The solid-state relay that switches a 780 W, 220 V heater needs cooling. It passes 780 / 220 = 3.5 A and drops about 1.2 V, so it sheds some 4 W whenever the heater is on.

Datum is the top of the console floor, under the relay's centre. The relay is 45 mm wide, 60 mm long from front to rear and 23 mm high. Two M4 × 10 screws hold it through a base 3 mm thick, 47.6 mm apart on the long centre line. Its wires leave at the front and rear.

The floor is 1.5 mm sheet with two 4.5 mm holes at 15 mm left and right of the datum; M4 × 8 screws come up through them. A circuit board begins 41 mm to the left and a power supply 38.5 mm to the right. A fan draws air from front to rear. Yearly need: 300.

Four watts have to leave a relay that stands between two close neighbours. I saw 70 mm lengths from a stock 6063 aluminium profile 70 mm wide, so the only machining left is four M4 threads.

The base is 8 mm thick. The relay's screws enter it by 10 − 3 = 7 mm and the floor screws by 8 − 1.5 = 6.5 mm, so neither comes out at the far side.

Two fins stand on each side, 2 mm thick and 28 mm high from the floor. The 48 mm between them takes the 45 mm relay with 1.5 mm to spare each side. They run front to rear, along the fan's air, and leave both wire ends open.

The fins have eight faces, but the two beside the relay get hardly any air through their 1.5 mm gaps, so I leave them out. The others expose 6 × 20 × 70 mm = 84 cm². At 10 W/m²K that means 4 / (10 × 0.0084) = 48 K above the air, still to be tested.

The part in CadQuery (millimetres):

```python
"""Heat sink."""

import cadquery as cq

SINK_W = 70
SINK_L = 70
SINK_H = 28
SINK_BASE = 8
FIN_T, FIN_PITCH, SINK_PITCH, RELAY_PITCH = 2, 9, 30, 47.6
RELAY_HOLES = [(0, j * RELAY_PITCH / 2) for j in (-1, 1)]
SINK_HOLES = [(i * SINK_PITCH / 2, 0) for i in (-1, 1)]

FINS = [
    (i * (SINK_W - FIN_T - FIN_PITCH) / 2 + j * FIN_PITCH / 2, 0)
    for i in (-1, 1)
    for j in (-1, 1)
]

fins = cq.Workplane("XY").pushPoints(FINS).rect(FIN_T, SINK_L).extrude(SINK_H)
holes = cq.Workplane("XY").pushPoints(RELAY_HOLES + SINK_HOLES).circle(2).extrude(SINK_BASE)

sink = (
    cq.Workplane("XY")
    .box(SINK_W, SINK_L, SINK_BASE, centered=(True, True, False))
    .union(fins)
    .cut(holes)
)

result = sink
```
